A sensor's circuit board runs down the middle of a metal barrel, and this part keeps the two apart electrically. Heights run from a ledge inside the barrel.

- Barrel: bore 9.5 mm from the ledge upward; below it the bore narrows to 8.5 mm. The part is dropped in from the open front and stands on the ledge.
- Board and components: they reach up to 4.25 mm from the axis and carry up to 30 V DC.
- Front cap: its skirt comes down to 22.5 mm and must not press on this part.
- Liquid epoxy then fills the barrel, which is held front down. It must also reach the barrel's wall at the front, to bond there.
- -25 to 70 C, vibration. 100,000 a year.

Only 0.5 mm lies between the components and the bore, so the insulation has to be a film. Polyester tube with a 0.1 mm wall is ample for 30 V, and without a seam it has no weak line.

At 9.3 mm outside it drops into the bore with 0.1 mm a side, yet cannot slip past the 8.5 mm throat. Its 9.1 mm inside leaves 0.3 mm round the furthest component for resin to flow.

The length is 22 mm. That ends 0.5 mm short of the cap, so the cap never buckles the film, and the resin finds a ring of uncovered wall there. Cutting to length is the only operation. Once cured, the resin fixes the sleeve, so it needs no feature to hold it. Until then it is loose: with the barrel front down it would slide the 0.5 mm onto the cap and cover that ring of wall. So before the cap goes on, a 1 mm dot of quick-setting adhesive must tack the sleeve's front edge to the bore while it stands on the ledge.

The part in OpenSCAD (millimetres):

```openscad
// Sleeve.

$fn = 192;

sleeve_d = 9.3;
sleeve_h = 22;
film_t = 0.1;
eps = 0.01;

difference() {
    cylinder(d = sleeve_d, h = sleeve_h);
    translate([0, 0, -eps])
        cylinder(r = sleeve_d / 2 - film_t, h = sleeve_h + 2 * eps);
}
```
